- The front cover of an indoor robot's base; it takes knocks and is seen by guests.
- Datum: x forward from the robot's middle, z from the floor.
- Inside: a chassis plate 410 mm wide, reaching x = 239 at z = 43 to 48, and an upper plate 380 mm wide, reaching x = 228 at z = 180 to 184.
- Four separate ABS lugs hold the lower edge: they are screwed under the chassis plate and solvent-welded to this cover's inner face, at x = 168 on the flanks and y = ±55 in front.
- Rear cover: meets it at x = 145, 422 mm wide, z = 37 to 243. On the flanks its thin tongue reaches forward inside this part, 2.5 mm at z = 222 and 12 mm at the foot.
- Four M4 threaded posts end at z = 239, at x = 157 and 187, y = ±177.
- A band 334 mm wide, its front at x = 196, sinks through the top.
- A camera looks out 35° upward at z = 230, through 42 x 14 mm.
- A 2.5 mm trim panel wraps the front flush, z = 88 to 190. Seven screws hold it and a light board from behind, at y = 0 and ±150. A light 348 x 7 mm shines through at z = 140.
- 2,000 a year.

Nearly everything on this cover faces forward: the trim's recess, the light's slot, the screw cups and the camera's opening. I therefore mould it in ABS with the tool opening forward and 0.6° of draft. The band's opening and the four screw holes in the top lie across that direction. A slide closes the opening, and the holes are drilled and countersunk in a jig afterwards.

The wall is 3 mm. For the trim it steps in by 2.6 mm, with another 3 mm of wall behind, so the 2.5 mm panel ends flush with a 0.6 mm gap round it. Seven cups reach back to x = 228 for the screws. The two at z = 176 are 11.4 mm wide there and so reach up to z = 181.7; with plain ends they would touch the upper plate's front edge, with no gap for tolerances. Above z = 179 I therefore step their ends in by 1 mm, to x = 229. That leaves 1 mm to the plate, and 1.5 mm of the cups' 2.5 mm floor, outside the screws' heads. A slot of 356 x 13 mm passes the light.

A raised facet, 90 mm wide, turns the camera's window square to its view. The opening for the band leaves 2 mm all round. On the flanks the rear edge thins to a 1.6 mm lip that covers the other shell's tongue, so the seam shows no open gap there. Above z = 222, over the shoulders and the top, nothing lies behind the seam, and a gap of 0.6 mm stays open.

The model, in CadQuery:

```python
"""Front shell."""

from math import cos, radians, tan
import cadquery as cq


def pair(x, y):
    return [(x, y), (x, -y)]


WALL = 3
THIN_WALL = 2.5
SEAM = 0.6
DRAFT = 0.6
SLOPE = tan(radians(DRAFT))
SHUT_OFF = 3  # the lean of an edge on which cavity and core meet
SHUT_SLOPE = tan(radians(SHUT_OFF))
CLEAR = {2: 2.4, 3: 3.4, 4: 4.5, 5: 5.5, 6: 6.6, 8: 8.4}  # clearance holes
BOSS_D = 6.4
BASE_L, BASE_W, BASE_R = 488, 422, 44
BASE_Z, BASE_TOP, SHOULDER_R, BASE_SEAM_X, BASE_TUCK = 37, 243, 25, 145, 1.2
NOSE_W, NOSE_LOW, NOSE_HIGH = 90, (247, 219), (231, 241.5)  # the shoulder camera's facet, x and z of its edges
NOSE_WINDOW, NOSE_WINDOW_Z = (42, 14), 230
PANEL_X, PANEL_Z, PANEL_TOP, PANEL_R = 207, 88, 190, 14
LIGHT_Z = 140
LIGHT_L = 348
LIGHT_H = 7
LIGHT_SCREW_Z = 125
CUP_X = 228
LIGHT_SCREWS = [(y, LIGHT_SCREW_Z) for y in (-150, 0, 150)]
PANEL_SCREWS = [(y, z) for y in (-150, 150) for z in (102, 176)]
SHELL_SCREW_Y, FRONT_SCREW_X = 177, (157, 187)
LAP = 2.5
LAP_TOP = 222
LIP_T = 1.6
UPPER_Z = 180
UPPER_T = 4
UPPER_TOP = UPPER_Z + UPPER_T
SHELL_SPACER = 55
BAND_X = (-172, 196)
BAND_W = 334
BAND_R = 15
BAND_GAP = 2


def mirrored(points):
    return [p for x, y in points for p in pair(x, y)]


def side_prism(points, y):
    """A profile in x and z, extruded from y to -y."""
    return cq.Workplane("XZ", origin=(0, y, 0)).polyline(points).close().extrude(2 * y)


def cones(x, points, d, h, draft):
    """Round bosses or holes forward from x at each (y, z), widening by the draft."""
    cone = cq.Solid.makeCone(d / 2, d / 2 + h * tan(radians(draft)), h)
    return cq.Workplane("YZ", origin=(x, 0, 0)).pushPoints(points).eachpoint(lambda loc: cone.moved(loc), True)


def shifted(points, by):
    """The corners of a line, moved to its left."""
    corners = [cq.Vector(*p) for p in points]
    ways = [(b - a).normalized() for a, b in zip(corners, corners[1:])]
    lefts = [cq.Vector(-w.y, w.x) for w in ways]
    moved = [p + (a + b) * (by / (1 + a.dot(b))) for p, a, b in zip(corners, lefts[:1] + lefts, lefts + lefts[-1:])]
    return [(p.x, p.y) for p in moved]


def base_front_body(inset=0):
    """The base's skin before its seam, with draft for a mould that opens forward."""
    start, z0, z1 = BASE_SEAM_X - 2 * bool(inset), BASE_Z - 3 * bool(inset), BASE_TOP - inset
    length = BASE_L / 2 - inset - start

    def section(narrowing):
        low, high = z0 + narrowing, z1 - narrowing
        y0, y1 = (
            BASE_W / 2 - inset - (z - BASE_Z) * SLOPE - narrowing / cos(radians(DRAFT)) for z in (low, high)
        )
        return [(-y0, low), (y0, low), (y1, high), (-y1, high)]

    body = (
        cq.Workplane("YZ", origin=(start, 0, 0))
        .polyline(section(0))
        .close()
        .workplane(offset=length)
        .polyline(section(length * SLOPE))
        .close()
        .loft()
    )
    body = body.faces(">X").edges("<Y or >Y").fillet(BASE_R - inset)
    body = body.faces(">Z").edges("not <X").fillet(SHOULDER_R - inset)
    if not inset:
        body = body.faces("<Z").edges("not <X").chamfer(BASE_TUCK)
    return body


def nose_body(inset=0):
    """The raised facet on the front shoulder."""
    y, root = NOSE_W / 2 - inset, BASE_L / 2 - SHOULDER_R - 4
    profile = [(root, NOSE_LOW[1] - 20), NOSE_LOW, NOSE_HIGH, (root, NOSE_HIGH[1] + 0.5)]
    sides = (
        cq.Workplane("XY", origin=(0, 0, PANEL_TOP))
        .polyline([(root - 5, -y - 2), (root + 35, -y), (root + 35, y), (root - 5, y + 2)])
        .close()
        .extrude(60)
    )
    return side_prism(shifted(profile, inset), y + 2).intersect(sides)


def panel_zone(grow=0):
    """The front panel's outline, seen from the side."""
    x0, x1, z0, z1 = PANEL_X - grow, BASE_L / 2 + 20, PANEL_Z - grow, PANEL_TOP + grow
    outline = [(x0, z0), (x1, z0 - 1), (x1, z1 + 1), (x0, z1)]
    return side_prism(outline, BASE_W).edges("|Y and <X").fillet(PANEL_R + grow)


def band_opening():
    return (
        cq.Workplane("XY", origin=(sum(BAND_X) / 2, 0, BASE_TOP - WALL - 2))
        .rect(BAND_X[1] - BAND_X[0] + 2 * BAND_GAP, BAND_W + 2 * BAND_GAP)
        .extrude(30)
        .edges("|Z")
        .fillet(BAND_R + BAND_GAP)
    )


SPACER_TOP = UPPER_TOP + SHELL_SPACER
FRONT_SHELL_SCREWS = mirrored([(x, SHELL_SCREW_Y) for x in FRONT_SCREW_X])
SINK_D, SINK_Z = 9, BASE_TOP - 0.5  # ISO 10642 M4 heads, a little under the surface


def lap_zone(start, grow=0, top=LAP_TOP):
    """The tongue, seen from the side; it lengthens downward."""
    tuck, top = BASE_Z + BASE_TUCK, top + grow
    foot, head = (BASE_SEAM_X + LAP + grow + (LAP_TOP - z) * SHUT_SLOPE for z in (tuck, top))
    return side_prism([(start, BASE_Z - grow), (foot, BASE_Z - grow), (foot, tuck), (head, top), (start, top)], BASE_W)


RECESS = THIN_WALL + 0.1
BACKING_X = BASE_L / 2 - RECESS - WALL
CUP_D = BOSS_D + 1
drilled = True

cups = LIGHT_SCREWS + PANEL_SCREWS
mid_skin = base_front_body(WALL / 2)

shell = base_front_body().union(nose_body())
shell = shell.cut(base_front_body(WALL).union(nose_body(WALL)))
shell = shell.union(mid_skin.cut(base_front_body(RECESS + WALL)).intersect(panel_zone(WALL)))
shell = shell.cut(panel_zone(SEAM).cut(base_front_body(RECESS)))
shell = shell.cut(base_front_body(LIP_T).intersect(lap_zone(BASE_SEAM_X - 1, SEAM)))
for side in (1, -1):
    seat = cq.Workplane("XY", origin=(BASE_SEAM_X, side * SHELL_SCREW_Y, SPACER_TOP)).box(
        BASE_L, 10, WALL, centered=(False, True, False)
    )
    shell = shell.union(mid_skin.intersect(seat))  # the spacers' seat
shell = shell.cut(band_opening())

shell = shell.union(cones(CUP_X, cups, CUP_D + 4, BACKING_X + 1 - CUP_X, 1.5))
shell = shell.cut(cones(CUP_X + THIN_WALL, cups, CUP_D, 14, 1.5))
shell = shell.cut(cq.Workplane("YZ", origin=(CUP_X, 0, 0)).pushPoints(cups).circle(CLEAR[3] / 2).extrude(WALL))
# steps the upper cups' ends in by 1, clear of the upper plate's edge
shell = shell.cut(
    cq.Workplane("XY", origin=(CUP_X - 1, 0, UPPER_Z - 1)).box(2, 320, UPPER_T + 1, centered=(False, True, False))
)

shell = shell.cut(
    cq.Workplane("YZ", origin=(BACKING_X - 4, 0, LIGHT_Z)).slot2D(LIGHT_L + 8, LIGHT_H + 6).extrude(10)
)
shell = shell.cut(
    cq.Workplane("YZ", origin=(NOSE_HIGH[0] - 3, 0, NOSE_WINDOW_Z))
    .rect(*NOSE_WINDOW)
    .extrude(20)
    .edges("|X")
    .fillet(1.5)
)
if drilled:
    shell = (
        shell.copyWorkplane(cq.Workplane("XY", origin=(0, 0, SINK_Z + 1)))
        .pushPoints(FRONT_SHELL_SCREWS)
        .cskHole(CLEAR[4], SINK_D + 2, 90, depth=6)
    )

result = shell
```
